Ten leads pass from a connector housing into a robot's base through one window, which has to be closed against dust and splash.

- Window: 100 × 52 mm, R10 corners, in a 6 mm wall. It widens to 100.6 × 52.6 mm on the side from which the seal is fitted.
- Leads, as diameter at (x, y) from the window's centre, x to the right and y down, seen from the side on which the seal is fitted: 16 (−27, 10); 8 (−39, −5); 6 (−6, 5); 8 (6, 10); 12 (21, 13); 9 (36, 5); 6 (3, −4); 9 (−10, −15); 6 (−23, −12); 4 (−34, −17).
- The leads arrive with their plugs on, so none can be threaded through a hole.
- It goes in and comes out by hand, without screws.
- Air inside may carry oil mist and ozone from welding.

Since plugs can't pass the holes, every hole has a slit running out to the rim, and the lead is laid in sideways. Something must then close the slits, and the window does it. The skirt is about 0.5 mm oversize on each side, so pressing it in takes up about 1 mm of its length. But four slits run to each long side: moulded 0.5 mm wide, they would come to 2 mm in all, and each would stay about 0.25 mm open and let in dust and splash. So the slits are not moulded but cut with a blade afterwards, which takes no rubber away; the squeeze then holds them shut. The program draws them 0.1 mm wide, only to show where the blade runs.

Each hole is 0.4 mm smaller than its lead and grips the sheath.

A 3 mm sheet lies on the wall with a 2 mm lip all round, which stops the grommet from going through. The hollow skirt behind it is as deep as the 6 mm wall and roughly 3 mm thick, soft enough to press in by hand.

EPDM withstands ozone well; oil mist is its weaker side. It is press-moulded, with draft on the skirt inside and out.

CAD program (FreeCAD, mm):

```python
"""Box grommet."""

import math
import FreeCAD as App
import Part
from FreeCAD import Vector

DRAFT = math.tan(math.radians(1.5))

# each lead is laid in through a slit, its plug on; the seat then squeezes the slits shut. They are cut with a blade after moulding, and their width only shows where
T, LIP, SQUEEZE, GRIP, SLIT = 3, 2, 0.5, 0.4, 0.1

BOX_LEADS = {"weld": (16, -27, -10, 270), "gas": (8, -39, 5, 180), "feeder": (6, -6, -5, 270), "signal": (8, 6, -10, 270), "power": (12, 21, -13, 270), "J1 power": (9, 36, -5, 0),
             "J1 encoder": (6, 3, 4, 90), "J2 power": (9, -10, 15, 90), "J2 encoder": (6, -23, 12, 90), "battery": (4, -34, 17, 90)}

window = (100, 52)
radius = 10
wall = 6
leads = [(d, x, -y, -heading) for d, x, y, heading in BOX_LEADS.values()]


def outline(inset, radius, z):
    """The window's outline with each side moved inward and rounded corners."""
    u, v = (size / 2 - inset - radius for size in window)
    corners = []
    for k, (x, y) in enumerate([(u, v), (-u, v), (-u, -v), (u, -v)]):
        angles = [math.radians(90 * k + a) for a in (0, 45, 90)]
        corners.append([Vector(x + radius * math.cos(a), y + radius * math.sin(a), z) for a in angles])
    edges = []
    for corner, following in zip(corners, corners[1:] + corners[:1]):
        edges.append(Part.Arc(*corner).toShape())
        edges.append(Part.makeLine(corner[2], following[0]))
    return Part.Wire(edges)


def drafted(inset, radius, parting, end):
    """A prism that is full at the parting and leans in toward its end."""
    wires = [outline(inset + abs(z - parting) * DRAFT, radius, z) for z in sorted((parting, end))]
    return Part.makeLoft(wires, True, True)


grommet = Part.Face(outline(-LIP, radius + LIP, -T)).extrude(Vector(0, 0, T))
grommet = grommet.fuse(drafted(-SQUEEZE - 0.2, radius + SQUEEZE, 0, wall))
grommet = grommet.cut(drafted(T - SQUEEZE, radius - T + SQUEEZE, wall + 1, 0))

# a hole for each lead, and its slit to the rim
for d, x, y, heading in leads:
    hole = Part.makeCylinder((d - GRIP) / 2, T + wall, Vector(x, y, -T))
    slit = Part.makeBox(40, SLIT, T + wall, Vector(0, -SLIT / 2, -T))
    slit.rotate(Vector(0, 0, 0), Vector(0, 0, 1), heading)
    slit.translate(Vector(x, y, 0))
    grommet = grommet.cut(hole).cut(slit)

result = grommet
Part.show(result)
```
